- One of a pair of rails that carry battery, boards and ballast in a dry tube of 66 mm bore. 10 a year.
- Datum: the rail's aft end. That end sits in a 6.6 mm square pocket, 1 mm deep, and is held by an M3 screw along the rail. An end disc bears on the other end, at 246 mm, with the same screw.
- The rail's middle lies 26.5 mm to the side of the tube's axis and 8 mm below it.
- A tray lies on top, with M3 screws at 16 and 230 mm.
- M2.5 screws at 36 and 156 mm come down through the tray and draw a battery holder up against the underside.
- The pair carries about 0.8 kg, spread along it, and must stand 10 g knocks.

Each rail carries 0.4 kg, so a 10 g knock puts 39 N along its length. As a beam held at its ends it sees 39 x 246 / 8 = 1,200 N mm. Beside a 2.9 mm hole, the 6 mm square keeps a section modulus of 18.6 mm³, which gives 65 MPa. That is about a quarter of what 6061-T6 yields at.

So plain 6 mm square bar will do, sawn to 246 mm, drilled and tapped. It fits the pocket, which stops it turning, and its flat faces seat both tray and battery holder.

The end threads are 9 mm deep. Their drilled holes stop short of the tray screws at 16 mm, so the two don't meet. The tray's holes are threaded M3; the two for the battery holder are plain 2.9 mm, so that their screws clamp tray, rail and holder together.

The part in FreeCAD (millimetres):

```python
"""Fore rail."""

import FreeCAD as App
import Part
from FreeCAD import Vector

WING_X = 500
PITCH = {2: 0.4, 2.5: 0.45, 3: 0.5, 4: 0.7, 8: 1}  # M8 is fine
CLEARANCE = {2: 2.4, 2.5: 2.9, 3: 3.4, 4: 4.5}
SPIGOT_L = 25
COLLAR_L = 48
WING_FLANGE_T = 5
WING_CRADLE_X = COLLAR_L / 2 + SPIGOT_L
RAIL = 6
RAIL_POCKET = 1
RAIL_THREAD = 9
RAIL_SCREW_X = 16
FORE_RAIL_L = 246
RAIL_X = WING_CRADLE_X + WING_FLANGE_T - RAIL_POCKET  # the rails' inner ends from the wing axis
BATTERY_X = 649
KEEL_SCREW_PITCH = 120
KEEL_SCREWS_X = [BATTERY_X + side * KEEL_SCREW_PITCH / 2 for side in (-1, 1)]
DOWN = Vector(0, 0, -1)
TO_BOW = Vector(1, 0, 0)
TO_STERN = Vector(-1, 0, 0)


def tap_drill_depth(d, depth):
    return depth + 1.6 * PITCH[d]


def tapped_hole(place, direction, d, depth):
    thread = Part.makeCylinder(d / 2, depth, place, direction)
    drill = Part.makeCylinder((d - PITCH[d]) / 2, tap_drill_depth(d, depth), place, direction)
    return [thread, drill]


def plain_holes(places, d, depth):
    return [Part.makeCylinder(d / 2, depth, place, DOWN) for place in places]


def rail_screws_x(length):
    return [RAIL_SCREW_X, length - RAIL_SCREW_X]


def rail_keel_holes():
    return [Vector(x - FORE_TRAY_X, 0, RAIL / 2) for x in KEEL_SCREWS_X]


FORE_TRAY_X = WING_X + RAIL_X
length = FORE_RAIL_L
keel_holes = rail_keel_holes()

bar = Part.makeBox(length, RAIL, RAIL, Vector(0, -RAIL / 2, -RAIL / 2))
holes = tapped_hole(Vector(0, 0, 0), TO_BOW, 3, RAIL_THREAD)
holes += tapped_hole(Vector(length, 0, 0), TO_STERN, 3, RAIL_THREAD)
holes += plain_holes([Vector(x, 0, RAIL / 2) for x in rail_screws_x(length)], 3, RAIL)
holes += plain_holes(keel_holes, CLEARANCE[2.5], RAIL)
for hole in holes:
    bar = bar.cut(hole)

result = bar.removeSplitter()
Part.show(result)
```
